- Keeps chips and dust away from the rollers of a sliding carriage.
- The rollers run on the flat top and underside of a steel guide 60 mm wide. Their track lies 22 to 30 mm from the guide's front edge. The outer 2 mm at each edge is rounded.
- The carriage's end plates clear the guide by 2 mm. One wiper closes that gap at each end, above and below.
- The end plate offers about 39 mm of height beyond the guide's face.
- Speed is that of a hand-turned wheel; drag must stay slight.
- It wears, and the user replaces it with hand tools.
- 1200 a year.

A wiper that just touches the guide is enough, because pressing harder only adds drag to a hand feed. Felt 2 mm thick holds dust and follows the surface. It is cut from sheet to a program, so 1200 a year need no die.

The piece is 50 mm wide. Centred near the track, it covers the rollers with at least 19 mm to spare on each side and stays on the flat, clear of the rounded edges. It is 19 mm tall, and its wiping edge is straight and lies on the guide.

Felt alone would fold back, so a thin steel plate clamps it against the carriage and leaves its last 2 mm free. Two 4.5 mm holes, 28 mm apart and 10 mm from the edge, take M4 screws. The same shape serves above and below.

CAD program (CadQuery, mm):

```python
"""Wiper felt."""

import cadquery as cq

WIPER_SCREWS = (-14, 14)
WIPER_SCREW_Z = 10
FELT_T = 2

low = 0
t = FELT_T

result = (
    cq.Workplane("XY")
    .box(50, 19 - low, t, centered=(True, False, False))
    .translate((0, low, 0))
    .edges("|Z and >Y")
    .fillet(2)
    .cut(
        cq.Workplane("XY")
        .pushPoints([(x, WIPER_SCREW_Z) for x in WIPER_SCREWS])
        .circle(4.5 / 2)
        .extrude(t)
    )
)
```
